- Four of these hold a small quadcopter off the bench when its battery is off. 1,200 are needed a year.
- It sits under a flat plate, centred on an M2 cap screw whose head projects 2 mm below the plate and is 3.8 mm across. The plate ends there in a round lug, whose edge is 3 mm from the screw's axis.
- The screw clamps a post and must bear on the plate itself, with nothing soft in the joint.
- A 1.5 mm hex key must still reach the screw with the foot in place.
- The screw head must stay at least 1 mm clear of the bench; the foot may be up to 5 mm tall.
- Load: about 1 N standing, plus sideways scuffs on landing, outdoors.

The load is tiny, so the foot is shaped by the screw. It is a PETG ring, 3.5 tall, which keeps the head 1.5 off the bench. A 4.1 bore goes right through. It drops over the 3.8 head, leaves the screw bearing on the plate and lets the key in from below. Glue holds the foot up and also carries sideways scuffs, because the bore has 0.15 of play a side round the head. The head stops the foot only once the glue has given, so both faces are roughened and degreased before gluing.

The body tapers from 7.1 at the plate to 6.2 at the bench, with fourteen small ribs round it. The wall at the tip is about 1 mm. The wide end gives the glue its area and is also the face it is printed on. It overhangs the lug's edge by 0.55, and its ribs by 0.75, which leaves the glue about 17 of the ring's 22 mm². It is printed solid. The bore's mouth is widened by 0.3 a side so that it finds the head.

The part in FreeCAD (millimetres):

```python
"""Foot. Stuck under the plate, round a post screw's head, which stops it sideways if the glue gives.

z = 0 is the bench; the plate's underside is at FOOT_H."""

import math
import FreeCAD as App
import Part
from FreeCAD import Vector

FOOT_H = 3.5
SLOT_LEAD_IN = 0.3
FOOT_D, FOOT_TIP_D, FOOT_RIBS, FOOT_RIB_R = 7.1, 6.2, 14, 0.5
FOOT_BORE = 4.1  # over the head of an ISO 4762 M2 screw, which bears on the plate itself

foot = Part.makeCone(FOOT_TIP_D / 2, FOOT_D / 2, FOOT_H)

lean = math.degrees(math.atan((FOOT_D - FOOT_TIP_D) / 2 / FOOT_H))
rib = Part.makeCylinder(FOOT_RIB_R, 3 * FOOT_H, Vector(0, 0, -1.5 * FOOT_H))
rib.rotate(Vector(0, 0, 0), Vector(0, 1, 0), lean)
rib.translate(Vector(FOOT_TIP_D / 2 - FOOT_RIB_R * 0.6, 0, 0))
ribs = [rib.rotated(Vector(0, 0, 0), Vector(0, 0, 1), i * 360 / FOOT_RIBS) for i in range(FOOT_RIBS)]
foot = foot.multiFuse(ribs)
foot = foot.common(Part.makeBox(2 * FOOT_D, 2 * FOOT_D, FOOT_H, Vector(-FOOT_D, -FOOT_D, 0))).removeSplitter()

foot = foot.cut(Part.makeCylinder(FOOT_BORE / 2, FOOT_H))
foot = foot.cut(Part.makeCone(FOOT_BORE / 2, FOOT_BORE / 2 + SLOT_LEAD_IN, SLOT_LEAD_IN,
                              Vector(0, 0, FOOT_H - SLOT_LEAD_IN)))

result = foot.removeSplitter()
Part.show(result)
```
